Two lifting chains are held by a toothed block on a carriage. The teeth stand between the chains' rollers and take the pull. This part closes the open side, so that the chains cannot climb out.

- Datum: the middle of the block's toothed face.
- The chains run lengthwise, 24 mm to either side of the middle. Each is 31 mm wide, and its link plates are level with the tooth tops.
- The toothed rows are 143 mm long and 15 mm wide, each in the middle of its chain.
- Three M8 screws come through the block on its centreline, at 0 and ±50.8 mm. They end 9.5 mm beyond the tooth tops, and their heads are on the far side.
- A column wall passes 24.5 mm from the tooth tops. To one side of the middle are a sensor that travels with the block, at 47.5 mm, and a fixed bar, at 62.5 mm.
- Each chain pulls 3.3 kN. Take a tenth of that as the lifting force.
- Chain oil is present.
- Needed: 40 a year.

The screws arrive from behind, and there is no room for a spanner between this part and the wall. So the keeper is its own nut: a flat plate with three M8 threads.

It is laser cut from 12 mm S235 and zinc plated. The screws reach 9.5 mm into it, more than one diameter, and do not come out towards the wall. That leaves 12.5 mm of running clearance.

The chains' outer edges lie 39.5 mm from the middle. At 84 mm wide the plate covers them by 2.5 mm a side, and stays 5.5 mm clear of the sensor. Its 143 mm length matches the toothed rows, so every engaged roller is covered.

The load is slight. 330 N on each chain, 24 mm from the screws, puts about 3 N/mm² of bending into the plate at the screw holes. Tightening bends it far more. The plate bridges the 33 mm between the toothed rows, and three 8.8 screws at 25 N m pull about 17 kN each. That makes about 150 N/mm² at the holes, against a yield point of 235, so tighten them no further. Thread length and clamping set the thickness, not the chains.

The part in build123d (millimetres):

```python
"""Chain keeper."""

from collections import namedtuple
from build123d import *

CUT = Mode.SUBTRACT
Slab = namedtuple("Slab", "w h t")
Chain = namedtuple("Chain", "pitch roller inner outer plate teeth")
LIFT_CHAIN = Chain(25.4, 15.88, 17, 31, 21, 19)  # ISO 606 16B
ANCHOR = Slab(84, 143, 24.5)
KEEPER_T = 12
ANCHOR_SCREWS = [(0, k * 2 * LIFT_CHAIN.pitch) for k in (-1, 0, 1)]


def circles(points, d):
    with Locations(*points):
        Circle(d / 2, mode=CUT)


def plate(size, *drilled, r=0):
    """A flat plate about its middle, with holes given as (points, diameter)."""
    with BuildPart() as part:
        with BuildSketch():
            RectangleRounded(size.w, size.h, r) if r else Rectangle(size.w, size.h)
            for points, d in drilled:
                circles(points, d)
        extrude(amount=size.t)
    return part.part


result = plate(ANCHOR._replace(t=KEEPER_T), (ANCHOR_SCREWS, 8), r=4)
```
